A radio aerial rides on a small sheet bracket, and the bracket has to be clamped to an aluminium mast at a height that the fitter can choose. Design the piece that closes the clamp from behind.

The mast is 15.875 mm square. The bracket's flat flange, 2.28 mm thick and 26 mm high, lies against the mast's front face. Counted from the mast's centre line, the flange has a 4.5 mm hole at 29 mm to each side, 8 mm above its lower edge, for M4 screws.

Aerial and bracket weigh about 0.15 kg and reach 120 mm forward, so the clamp must hold against shaking and must not turn. It should not mark the mast. Sun, rain, 20 a year.

The clamp must grip a square bar without marking it, so I make a block with a slot from black acetal, which is softer than the mast and does not corrode. At twenty a year it is milled from plate in two set-ups.

The slot is 16.075 mm wide, 0.2 mm more than the mast, so the block slides to its height and its flanks stop any turning. It is 15.575 mm deep, 0.3 mm less than the mast. The block therefore starts clear of the flange, and the first pull of the screws all squeezes the mast. The gap does not last: at some 30 N in each screw the acetal behind the mast has bent enough to close half of it, and the slot's mouth nips the mast's flanks. Drawn up harder, block and flange meet, and part of the pull passes the mast by. The grip is enough before that: 60 N of squeeze on two faces, at a friction of 0.2, holds 24 N against a weight of 1.5 N.

Outside, the block is 76 mm wide, 22 mm deep and 16 mm high. That leaves 6.4 mm of acetal behind the mast and 6.75 mm outside each screw hole. Sixteen millimetres of height is centred on the flange's holes and ends flush with the flange's lower edge. Two 4.5 mm holes pass M4 × 30 screws.

The part in CadQuery (millimetres):

```python
"""Mast saddle."""

import cadquery as cq

CLEAR = {3: 3.4, 4: 4.5, 5: 5.5, 6: 6.6, 8: 9, 10: 11, 12: 13.5}  # clearance holes
MAST = 15.875
SADDLE = (76, 22, 16)
SADDLE_SCREWS = 58
SADDLE_GAP = 0.3  # left open, so that the screws squeeze the mast


def make_mast_saddle():
    """Its open side looks up."""
    return (
        cq.Workplane("XY")
        .rect(SADDLE[0], SADDLE[2])
        .extrude(-SADDLE[1])
        .faces(">Z")
        .workplane(origin=(0, 0, 0))
        .rarray(SADDLE_SCREWS, 1, 2, 1)
        .hole(CLEAR[4])
        .faces(">Z")
        .workplane(origin=(0, 0, 0))
        .rect(MAST + 0.2, SADDLE[2])
        .cutBlind(-(MAST - SADDLE_GAP))
    )


result = make_mast_saddle()
```
